In a walking robot's hip, a crank and a lever of equal length are tied together so that they turn as one. Design the tie.

- Both ends run on 16 mm hardened pins, 96.25 mm apart, in pressed-in bushes 16 × 18 × 8 mm.
- Crank and lever face each other across an 8.5 mm space, and the tie lies in it.
- A 20 mm shaft crosses the same space, parallel to the pins. At the end of the hip's travel its centre comes to 17.5 mm from the line through the pins, 24 mm along from the lever's pin.
- Load: 8.8 kN, push and pull, reversing with every step.
- Indoors, no lubrication after assembly.
- 40 a year.

With 8.5 mm between crank and lever, an 8 mm plate leaves 0.25 mm each side and supports the full width of the bushes. It is milled from 42CrMo4 plate, and both 18 mm eyes are reamed in one set-up so that the pins stay parallel.

The eyes are 24 mm across. Their thinnest section is (24 − 18) × 8 = 48 mm², which gives 183 MPa at 8.8 kN, and that settles on steel. A straight bar as wide as the eyes would run 4.5 mm into the shaft. I narrow the middle to 13 mm, which passes the shaft with 1 mm to spare and still carries only 8,800 / (13 × 8) = 85 MPa. Curves of 15 mm radius lead from the waist into the eyes.

The part in build123d (millimetres):

```python
"""Hip link."""

import functools
import math
from build123d import *

HIP_DRIVE = (47, 84)
LINK_T = 8
LINK_EYE = 12
LINK_WAIST = 6.5
LINK_BUSH = (16, 18, 8)
ADD = Mode.ADD
CUT = Mode.SUBTRACT
SKETCH_PLANE = {"x": Plane.YZ, "y": Plane.XZ, "z": Plane.XY}
AXIS = {"x": Vector(1, 0, 0), "y": Vector(0, 1, 0), "z": Vector(0, 0, 1)}
piece = functools.cache


def polar(r, angle, centre=(0, 0)):
    return centre[0] + r * math.cos(math.radians(angle)), centre[1] + r * math.sin(math.radians(angle))


def point(axis, place, level):
    """The point at `place` in the sketch plane across `axis`, at that coordinate along it."""
    return SKETCH_PLANE[axis].from_local_coords(place) + AXIS[axis] * level


def closed(runs):
    """A face from runs of one point (a corner) or three (an arc), joined by straight lines."""
    edges = []
    for run, following in zip(runs, runs[1:] + runs[:1]):
        if len(run) == 3:
            edges.append(Edge.make_three_point_arc(*run))
        if (following[0] - run[-1]).length > 1e-6:
            edges.append(Edge.make_line(run[-1], following[0]))
    return Face(Wire(edges))


def outline(*corners):
    """A polygon. A third number rounds that corner, or chamfers it if negative."""
    points, runs = [Vector(c[0], c[1]) for c in corners], []
    for k, corner in enumerate(corners):
        here, r = points[k], corner[2] if len(corner) > 2 else 0
        back, on = (points[k - 1] - here).normalized(), (points[(k + 1) % len(points)] - here).normalized()
        half = math.radians(back.get_angle(on)) / 2
        if r > 0:
            reach = r / math.tan(half)
            runs.append([here + back * reach, here + (back + on).normalized() * (r / math.sin(half) - r), here + on * reach])
        else:
            runs += [[here - back * r], [here - on * r]] if r else [[here]]
    return closed(runs)


def belt(*circles):
    """The outline that runs anticlockwise round circles (u, v, r); it passes a circle of negative r on the other side."""
    headings, runs = [], []
    for (u, v, r), (u2, v2, r2) in zip(circles, circles[1:] + circles[:1]):
        headings.append(math.degrees(math.atan2(v2 - v, u2 - u) - math.asin((r2 - r) / math.hypot(u2 - u, v2 - v))))
    for k, (u, v, r) in enumerate(circles):
        sweep = (headings[k] - headings[k - 1]) % 360 - 360 * (r < 0)
        runs.append([Vector(polar(r, headings[k - 1] - 90 + sweep * t, (u, v))) for t in ((0, 0.5, 1) if r else (0,))])
    return closed(runs)


def pad(axis, span, sketch, mode=ADD):
    """Extrudes a sketch between two coordinates along x, y or z."""
    face = Pos(AXIS[axis] * span[0]) * SKETCH_PLANE[axis].location * sketch
    extrude(face, amount=abs(span[1] - span[0]), dir=AXIS[axis] * math.copysign(1, span[1] - span[0]), mode=mode)


def turn(*profile, axis="z", at=((0, 0),), mode=ADD):
    """Revolves a profile of (radius, coordinate along the axis) about each of the places."""
    section = profile[0] if isinstance(profile[0], Face) else outline(*profile)
    for place in at:
        origin, radial = point(axis, place, 0), SKETCH_PLANE[axis].x_dir
        revolve(Plane(origin, x_dir=radial, z_dir=radial.cross(AXIS[axis])).location * section, Axis(origin, AXIS[axis]), mode=mode)


def ring(bore, d, span, axis="z", at=((0, 0),), mode=ADD):
    turn((bore / 2, span[0]), (d / 2, span[0]), (d / 2, span[1]), (bore / 2, span[1]), axis=axis, at=at, mode=mode)


def holes(axis, places, d, span):
    ring(0, d, span, axis, places, CUT)


HIP_LINK = math.hypot(*HIP_DRIVE)  # crank, link and lever make a parallelogram


def link(length):
    """Two eyes; the waist between them clears the hip's shaft."""
    waist = [(x, LINK_WAIST + 15, -15) for x in (length - 18, 18)]
    pad("y", (0, LINK_T), belt((0, 0, LINK_EYE), *[(x, -y, r) for x, y, r in reversed(waist)], (length, 0, LINK_EYE), *waist))
    holes("y", [(0, 0), (length, 0)], LINK_BUSH[1], (0, LINK_T))


@piece
def make_hip_link():
    """Crank and lever keep it between them."""
    with BuildPart() as rod:
        link(HIP_LINK)
    return rod.part


result = make_hip_link()
```
